Design the floor of a welded vending cabinet, 1,343 mm wide and 904 mm deep, which ties its walls together and carries up to 500 kg with stock; 200 are needed a year, for indoor use. Measured from the front left corner, x to the right and y back, three foot channels 64 mm wide and 33 mm deep run front to back under it at x = 63, 905 and 1,280, 12 mm door pins rise through it at (16, 16) and (1,327, 16), and a cooling tray is held by four 4.2 mm tapping screws at x = 959 and 1,301, y = 250 and 770. A condenser above draws air through the floor between x = 960 and 1,310 and y = 90 and 210, and needs at least 100 cm² of free opening.

The floor has to join walls, channels and hinges by welding, so I make it one laser-cut sheet of 2 mm DC01 steel, powder coated after welding. All four edges fold down to 35 mm overall. That is the sheet plus the depth of the channels, so the folds hide them, and they stiffen the strips outside the outer channels, where the side walls stand.

The door pins get 12.4 mm holes and the tapping screws 3.2 mm pilots. For the air I cut two rows of 21 slots, 8 x 46 mm with 3 mm corners, 360 mm² each. The four columns at the right lie wholly or partly over a foot channel, so I count only 17: 2 x 17 x 360 mm² = 122 cm², which is enough. Bars of 8 mm remain between the columns.

The part in FreeCAD (millimetres):

```python
"""Base. x and y run from the front left corner, z from the ground: the folds end at 105, the top face lies at 140."""

import math
import FreeCAD as App
import Part
from FreeCAD import Vector


def inset(span, by):
    return (span[0] + by, span[1] - by)


def series(start, pitch, count):
    return [start + pitch * k for k in range(count)]


def grid(us, vs):
    return [(u, v) for u in us for v in vs]


PILOT = 3.2
WIDTH = 1343
DEPTH = 904
BASE_Z = (105, 140)
BASE_T = 2
FLOOR = BASE_Z[1]
BASE_VENT = grid(series(975, 16, 21), (125, 176))
PIVOT = 16
PIVOT_D = 12
PIVOTS = [(PIVOT, PIVOT), (WIDTH - PIVOT, PIVOT)]
VENT_SLOT = (8, 46)
TRAY_X = (972, 1288)
TRAY_Y = (220, 800)
TRAY_T = 1.5
TRAY_SCREWS = [Vector(x, y, FLOOR + TRAY_T) for x, y in grid(inset(TRAY_X, -13), inset(TRAY_Y, 30))]


def windows(span, centres, w, h, r):
    """Upright cutters with rounded corners, running out a little at both ends."""
    low, high = inset(span, -0.1)
    box = Part.makeBox(w, h, high - low, Vector(-w / 2, -h / 2, low))
    upright = [e for e in box.Edges if e.BoundBox.ZLength > (high - low) / 2]
    one = box.makeFillet(r, upright)
    return [one.translated(Vector(x, y, 0)) for x, y in centres]


def bores(span, centres, d):
    low, high = inset(span, -0.1)
    return [Part.makeCylinder(d / 2, high - low, Vector(x, y, low)) for x, y in centres]


def holes(pattern, d, depth=12):
    """The holes under a pattern of screws."""
    return [Part.makeCylinder(d / 2, depth, place, Vector(0, 0, -1)) for place in pattern]


def side(t, start, inward, run):
    """A wall with its bend of inside radius t, drawn square to the run and extruded along it."""
    outer = 2 * t
    bend_z = FLOOR - outer

    def at(u, z):
        return start + inward * u + Vector(0, 0, z)

    def bend(r):
        k = r * math.sqrt(0.5)
        return Part.Arc(at(outer - r, bend_z), at(outer - k, bend_z + k), at(outer, bend_z + r)).toShape()

    profile = Part.Wire([
        Part.makeLine(at(0, BASE_Z[0]), at(0, bend_z)),
        bend(outer),
        Part.makeLine(at(outer, FLOOR), at(outer, FLOOR - t)),
        bend(t),
        Part.makeLine(at(t, bend_z), at(t, BASE_Z[0])),
        Part.makeLine(at(t, BASE_Z[0]), at(0, BASE_Z[0])),
    ])
    return Part.Face(profile).extrude(run)


# the floor between the bends, and the four sides bent down from it, open at the corners
outer = 2 * BASE_T
along_x = Vector(WIDTH - 2 * outer, 0, 0)
along_y = Vector(0, DEPTH - 2 * outer, 0)
floor = Part.makeBox(along_x.x, along_y.y, BASE_T, Vector(outer, outer, FLOOR - BASE_T))
base = floor.multiFuse([
    side(BASE_T, Vector(0, outer, 0), Vector(1, 0, 0), along_y),
    side(BASE_T, Vector(WIDTH, outer, 0), Vector(-1, 0, 0), along_y),
    side(BASE_T, Vector(outer, 0, 0), Vector(0, 1, 0), along_x),
    side(BASE_T, Vector(outer, DEPTH, 0), Vector(0, -1, 0), along_x),
]).removeSplitter()

cutters = bores((FLOOR - BASE_T, FLOOR), PIVOTS, PIVOT_D + 0.4)
cutters += windows((FLOOR - BASE_T, FLOOR), BASE_VENT, *VENT_SLOT, 3)  # more air for the condenser
cutters += holes(TRAY_SCREWS, PILOT)

result = base.cut(cutters)
Part.show(result)
```
